- Backs up a plastic deck from below, where a figure's hollow foot is screwed down on it.
- Datum: the middle of the foot; x sideways, y backward.
- Foot: four M5 threads in its sole, at x = ±14 and y = -33 and 39. The screws come from below, through the deck.
- Deck: flat ABS, 2.5 mm thick, but 1.5 mm at the screws, where the heads of the foot's rivet nuts lie in recesses of its upper side. A round bush for a cable, 25.6 mm outside, hangs from it at (0, 3) and passes through this part.
- Room: 36 mm to each side, 80 mm ahead, 54 mm behind.
- Load: when the robot is pushed to its tipping point, about 40 N on a screw, on top of its clamp force. The joint must not loosen as the plastic creeps.
- Dry, indoors, hidden.
- 4,000 a year, for left and right feet.

Creep decides this part. A bare M5 head bears on about 47 mm² of ABS, so every 100 N of clamp force presses with 2 MPa. A plate of 64 x 96 mm has some 5,500 mm², but it can't spread the clamp force so far, for the deck is pinched between it and the 10 mm heads of the foot's rivet nuts. These bear on 55 mm² each, and still press with nearly 2 MPa for every 100 N. Creep will therefore take some of the clamp force, so the screws also have a locking patch, which keeps them from turning. Tightened with 0.5 N m over the patch's drag, each screw clamps with about 500 N, or 9 MPa on the ABS; even if creep took three quarters of that, 125 N would be left against the 40 N of a push. What the plate does spread is the pull on the foot when the robot is pushed: it ties the four screws together, and keeps their heads from sinking into the ABS.

It is 2 mm galvanised sheet, laser-cut. At 4,000 flat pieces a year that needs no die, and the zinc is enough for a dry, hidden place.

The four holes are 5.5 mm. The 26 mm opening clears the cable bush by 0.2 mm all round. Outline and holes are symmetrical from left to right, so the same plate fits under both feet. The corners have a 6 mm radius.

The part in CadQuery (millimetres):

```python
"""Foot plate."""

import cadquery as cq

SOLE_NUTS = [(x, y) for x in (-14, 14) for y in (-33, 39)]  # rivet nuts, set from outside
SOLE_WAY = (0, 3, 20)
SHEET = 2
FOOT_PLATE = (64, 96)

plate = (
    cq.Workplane("XY")
    .center(*SOLE_WAY[:2])
    .rect(*FOOT_PLATE)
    .extrude(SHEET)
    .edges("|Z")
    .fillet(6)
)
way = cq.Workplane("XY").center(*SOLE_WAY[:2]).circle(SOLE_WAY[2] / 2 + 3).extrude(SHEET)
nuts = cq.Workplane("XY").pushPoints(SOLE_NUTS).circle(5.5 / 2).extrude(SHEET)

result = plate.cut(way).cut(nuts)
```
